A vertical pole carries the boat's echo sounder. It slides and turns by hand and is then locked. Design the fixed half of its clamp, on a crossbeam.

The pole is stock tube, 38 across give or take 0.3. Its axis stands 30 behind the beam's flat aft face, which is 40 high. Two M6 bolts come through the beam at mid-height, 21 to each side of the pole, and stick out 13. A loose jaw closes on the pole from behind, drawn by two hand knobs. Their M6 studs lie 34 to each side at the same height and reach 18 beyond the pole's axis towards the beam.

Under way at survey speed the water puts 40 N and 30 N m on the pole. Wet, and worked with cold hands. Two a year.

The clamp must grip any pole from 37.7 to 38.3 and let it slide when loosened. I mill it from 6061 flat bar, which suits two a year and gives the tapped holes good metal.

The block is 28 × 84 × 40, as high as the beam. The seat is 38.6 across, so the largest tube still enters. Its centre lies 0.3 off, so a 38 pole touches at the back of the seat with its axis 30 from the beam. The block stops 2 short of that axis, which leaves a gap for the jaw to close.

Behind the seat 11 mm of metal remains. Two M6 threads, 17 deep, take the beam's bolts. Two more, right through, take the knobs' studs. At 30 N m the beam bolts, 20 from the edge, carry 30 / 0.02 / 2 = 750 N each, well within an M6.

The part in CadQuery (millimetres):

```python
"""Pole clamp."""

import cadquery as cq

BOTH = (-1, 1)
POLE_D = 38
POLE_CLAMP = (28, 84, 40)
POLE_OFF = 30
POLE_BOLT_Y = 21
PINCH_Y = 34
THREAD_D = 6  # M6; a thread is drawn at its major diameter
PITCH = 1
TAP = 17  # length of the thread
DEPTH = 20

POLE_SEAT_D = POLE_D + 0.6  # takes stock tube that strays by 0.3, with its coat
POLE_SEAT_X = (POLE_D - POLE_SEAT_D) / 2

# The half on the beam, against the pole, whose axis is z.
body = (
    cq.Workplane("XY", origin=(POLE_OFF - POLE_CLAMP[0], 0, 0))
    .box(*POLE_CLAMP, centered=(False, True, False))
)
seat = (
    cq.Workplane("XY", origin=(POLE_SEAT_X, 0, 0))
    .circle(POLE_SEAT_D / 2)
    .extrude(POLE_CLAMP[2])
)
body = body.cut(seat)

# Threads for the pinch screws, right through
body = (
    body.copyWorkplane(cq.Workplane("YZ", origin=(POLE_OFF, 0, POLE_CLAMP[2] / 2)))
    .pushPoints([(side * PINCH_Y, 0) for side in BOTH])
    .hole(THREAD_D)
)

# Blind tapped holes for the bolts from the beam
core = (THREAD_D - PITCH) / 2
for side in BOTH:
    bore = (
        cq.Workplane("XY", origin=(POLE_OFF, side * POLE_BOLT_Y, POLE_CLAMP[2] / 2))
        .polyline([
            (0, 0),
            (0, THREAD_D / 2),
            (-TAP, THREAD_D / 2),
            (-TAP, core),
            (-DEPTH, core),
            (-DEPTH - 0.6 * core, 0),
        ])
        .close()
        .revolve(360, (0, 0, 0), (1, 0, 0))
    )
    body = body.cut(bore)

result = body
```
